This part ties a ball nut to the carrier that pushes a router's table, and it is also what the end buffers hit.

Sizes are from the screw's axis.
- Ball nut: body 40 mm, flange 62 mm across and 48 mm over the two flats that face carrier and bed, six M6 screws on a 51 mm circle with none at those flats.
- Above: a 6 mm shim, then the carrier, whose seat is at 46 mm. Four M8 screws come down at ±45 mm across and ±18 mm along.
- Below: a sensor's face at 28 mm, which must detect steel passing within 5 mm.
- Buffers 30 mm across stand at ±50 mm, level with the axis, at both ends of travel.
- Peak thrust 4.05 kN, both ways.
- One per machine, 20 a year.

A solid steel block suits 20 a year: milled in two set-ups and blackened, with no welds to distort the bore.

It reaches 40 mm above the axis, where the shim sits, and 25 mm below. That leaves 5 mm of steel under the 40 mm bore and passes the sensor at 3 mm, so the block itself is the sensor's target.

The width of 120 mm puts solid faces in front of the buffers. They cover 25 of each buffer's 30 mm, and the buffers clear the nut's flange by 4 mm.

The block is 60 mm long. Thrust tries to tip it about one end: 4,050 x 40 / (2 x 48) = 1.7 kN on each of the two far M8 screws, which is light for them. The M8 threads are 18 mm deep and lie beside the bore, not over it. A small lead-in at the flange end helps the nut enter.

CAD program (build123d, mm):

```python
"""X nut housing.

The origin lies on the screw's axis, at the middle of the block's length. x points up to the carrier, y across,
and z along the screw to the nut's flange; so UP below means along the screw, and REAR means toward the carrier.
"""

from math import cos, radians, sin
from build123d import *

PITCH = {3: 0.5, 4: 0.7, 5: 0.8, 6: 1.0, 8: 1.25, 10: 1.5, 12: 1.75}


def row(first, pitch, count):
    return [first + pitch * i for i in range(count)]


def grid(us, vs):
    return [(u, v) for u in us for v in vs]


def corners(u, v):
    return grid((-u, u), (-v, v))


def ring(d, count, start=0):
    return [(d / 2 * cos(radians(a)), d / 2 * sin(radians(a))) for a in row(start, 360 / count, count)]


NUT_D = 40
NUT_BOLTS = [p for p in ring(51, 8) if abs(p[1]) > 1]
NUT_HOUSING_L = 60
NUT_HALF = 60
NUT_BACK = 25
X_NUT_REACH = 40
X_NUT_BOLTS = corners(45, 18)
UP = (0, 0, 1)
REAR = (1, 0, 0)
ABOVE, BELOW = (Align.CENTER, Align.CENTER, Align.MIN), (Align.CENTER, Align.CENTER, Align.MAX)
CUT = Mode.SUBTRACT


def cuboid(x, y, z, mode=Mode.ADD):
    with Locations((sum(x) / 2, sum(y) / 2, sum(z) / 2)):
        Box(abs(x[1] - x[0]), abs(y[1] - y[0]), abs(z[1] - z[0]), mode=mode)


def span(size, middle=0):
    return middle - size / 2, middle + size / 2


def rod(d, z, mode=Mode.ADD):
    with Locations((0, 0, min(z))):
        Cylinder(d / 2, abs(z[1] - z[0]), align=ABOVE, mode=mode)


def holes(points, out, d, depth):
    """Holes from the given points of a face that looks toward `out`."""
    with Locations(*[Plane(p, z_dir=out) for p in points]):
        Cylinder(d / 2, depth, align=BELOW, mode=CUT)


def tapped(points, out, d, depth):
    """Blind threads, drilled three pitches deeper."""
    holes(points, out, d, depth)
    holes(points, out, d - PITCH[d], depth + 3 * PITCH[d])


def on_x(x, spots):
    return [(x, y, z) for y, z in spots]


def on_z(z, spots):
    return [(x, y, z) for x, y in spots]


def bore_lead_in(d, z, way):
    with Locations(Plane((0, 0, z), z_dir=(0, 0, way))):
        Cone(d / 2, d / 2 + 0.5, 0.5, align=BELOW, mode=CUT)


def nut_seat():
    rod(NUT_D, span(NUT_HOUSING_L), CUT)
    bore_lead_in(NUT_D, NUT_HOUSING_L / 2, 1)
    tapped(on_z(NUT_HOUSING_L / 2, NUT_BOLTS), UP, 6, 11)


reach = X_NUT_REACH
bolts = X_NUT_BOLTS

with BuildPart() as p:
    cuboid((-NUT_BACK, reach), span(2 * NUT_HALF), span(NUT_HOUSING_L))
    nut_seat()
    tapped(on_x(reach, bolts), REAR, 8, 18)

result = p.part
```
